One shelf lies on each side of a boat's battery and carries 20 kg of loose payload, lashed with 25 mm straps.

- Datum: the middle of the bay's length and the boat's centreline; x aft, y outboard.
- The bay is 534 mm long and reaches out to y = 234. Its floor and outer side are rigid foam, the floor level with two metal supports along the inboard side. At the front outer corner the hull's sloping bottom comes up through the floor: at x -267 it emerges at y 225 and stands 6 mm high at y 234, and by x -216 it has sunk below the floor. From x -55 to 25 the foam floor is cut away out to y 160.
- M4 threads in those supports at y 105, at x -213, -180, -40, 0 and 213. At -180 and -40 the feet of battery straps, 36 mm wide and reaching to y = 114, sit on top of the shelf under the same screws.
- The bay on the other side is a mirror image.
- Damp; the boat rolls and is carried by hand.
- 240 a year.

Because foam carries the shelf from below, it has no long span to bridge. It spreads the load: 196 N over 530 x 136 mm is 2.7 kPa, very little for rigid foam. So 1.9 mm 5052 sheet is enough and saves mass.

The outer edge is folded up 38 mm, with an inside radius of 10 mm. That wide bend clears the hull's bottom at the front corner by 1 mm; a radius of 2 mm would foul it by 2 mm. This rim keeps the load off the foam at the bay's outer side and gives the straps an anchor. Three slots 28 x 6 mm pierce the floor at y 124, clear of the battery straps' feet, and three more pierce the rim 26 mm up. A strap goes up through the floor, over the load and out through the rim. Foam closes the two end slots in the floor from below, and the middle one lies over the cut-out, which the shelf covers, so each strap is laid under the shelf, as a loop, before the shelf is screwed down.

The screw holes are 5.5 mm, to take up scatter between two separate supports. There are seven of them, placed evenly about the middle, though each side uses five. Turned end for end, one shelf then fits either side of the boat, and the shop cuts a single pattern.

The part in CadQuery (millimetres):

```python
"""Payload shelf. Lies on the two metal supports and the foam. A strap goes up through its floor, over the load and through its rim."""

import cadquery as cq

STRAP_X = (595, 735)
LIP_SCREW_Y = 105
PAYLOAD_X = (510, 1040)
PAYLOAD_Y = (96, 232)
PAYLOAD_T = 1.9
PAYLOAD_R = 10
PAYLOAD_RIM = 38
PAYLOAD_SCREW_X, LASHING_X, LASHING_Y, LASHING_Z, LASHING_SLOT = (562, 775), (-140, 0, 140), 124, 26, (28, 6)  # slots for 25 mm straps; LASHING_X counts from the shelf's middle, every other x here from the boat's bow

SIDES = (-1, 1)  # port, starboard
PAYLOAD_MIDDLE, PAYLOAD_LONG = sum(PAYLOAD_X) / 2, PAYLOAD_X[1] - PAYLOAD_X[0]
PAYLOAD_HOLES = sorted({(s * (x - PAYLOAD_MIDDLE), LIP_SCREW_Y) for s in SIDES for x in STRAP_X + PAYLOAD_SCREW_X})  # turned about, it fits the other side

inboard, out = PAYLOAD_Y
shelf = (
    cq.Workplane("YZ")
    .moveTo(inboard, 0)
    .lineTo(out - PAYLOAD_T - PAYLOAD_R, 0)
    .tangentArcPoint((out, PAYLOAD_T + PAYLOAD_R), relative=False)
    .lineTo(out, PAYLOAD_RIM)
    .lineTo(out - PAYLOAD_T, PAYLOAD_RIM)
    .lineTo(out - PAYLOAD_T, PAYLOAD_T + PAYLOAD_R)
    .tangentArcPoint((out - PAYLOAD_T - PAYLOAD_R, PAYLOAD_T), relative=False)
    .lineTo(inboard, PAYLOAD_T)
    .close()
    .extrude(PAYLOAD_LONG / 2, both=True)
)
shelf = shelf.cut(cq.Workplane("XY").pushPoints(PAYLOAD_HOLES).circle(5.5 / 2).extrude(PAYLOAD_T))
for plane, at in ((cq.Workplane("XY"), LASHING_Y), (cq.Workplane("XZ", origin=(0, out, 0)), LASHING_Z)):
    shelf = shelf.cut(plane.pushPoints([(x, at) for x in LASHING_X]).slot2D(*LASHING_SLOT).extrude(PAYLOAD_T))

result = shelf
```
